A toy robot's right arm is fixed to a shaft that a link rocks through 16°. This part joins link and shaft. Datum: the shaft's axis.

- The shaft has a knurled seat of 3.2 mm beside a 3.8 mm shoulder. The seat is cut to suit this part's thickness, and its end can be staked.
- The link's upper pivot is 8.0 mm from the datum. Its pin has a 1.2 mm shank, which is riveted into this part.
- The link runs 0.1 mm outside this part's face. A leg moves 3.2 mm inward from that face, and this part must stay clear of it.
- If the arm is blocked, the link pushes or pulls with 8 N.
- The arm must not slip on the shaft.
- It works inside the body, dry but for a drop of oil.
- Wanted: 50,000 a year.

The hard point is the grip on the shaft: a blocked arm asks for 8 × 8 = 64 N mm through a small hole. A thick sheet gives the knurl more to bite on, so I take 0.91 mm steel DC01. The bore is 3.16 mm, 0.04 mm under the seat. The lever is pressed against the shoulder and staked.

The rest is a plain bar with round ends, 5.4 mm wide, stamped in one go and zinc-plated. The width leaves 1.1 mm of metal on each side of the bore, more than the thickness, so the hole punches cleanly and the ring does not burst on the press fit. Bending there is about 18 MPa, so strength is no worry.

The second hole, 8 mm away, is 1.3 mm for the pin's 1.2 mm shank. The lever fills 0.91 mm of the 3.2 mm up to the leg and leaves room for the rivet's head.

The model, in FreeCAD:

```python
"""Rock lever."""

from math import asin, cos, sin

import FreeCAD as App
import Part
from FreeCAD import Vector

LEVER_T = 0.91
PLAY = 0.1
GRIP = 0.04
SHOULDER = Vector(1, 38.5, 0)
PIVOT_D = 1.2
PIN_THROW = 1.1
ROCK_ARM = 8
ROCK_SEAT = 3.2
tilt = asin(PIN_THROW / ROCK_ARM)
LINK_TOP = SHOULDER - Vector(ROCK_ARM * cos(tilt), ROCK_ARM * sin(tilt), 0)
end = LINK_TOP - SHOULDER
width = 5.4
t = LEVER_T
first = ROCK_SEAT - GRIP
second = PIVOT_D + PLAY

along = Vector(cos(tilt), sin(tilt), 0) * (width / 2)
side = Vector(-sin(tilt), cos(tilt), 0) * (width / 2)
outline = Part.Wire([
    Part.LineSegment(side, end + side).toShape(),
    Part.Arc(end + side, end - along, end - side).toShape(),
    Part.LineSegment(end - side, -side).toShape(),
    Part.Arc(-side, along, side).toShape(),
])
lever = Part.Face(outline).extrude(Vector(0, 0, t))

result = lever.cut([
    Part.makeCylinder(first / 2, t + 2, Vector(0, 0, -1)),
    Part.makeCylinder(second / 2, t + 2, Vector(end.x, end.y, -1)),
])
Part.show(result)
```
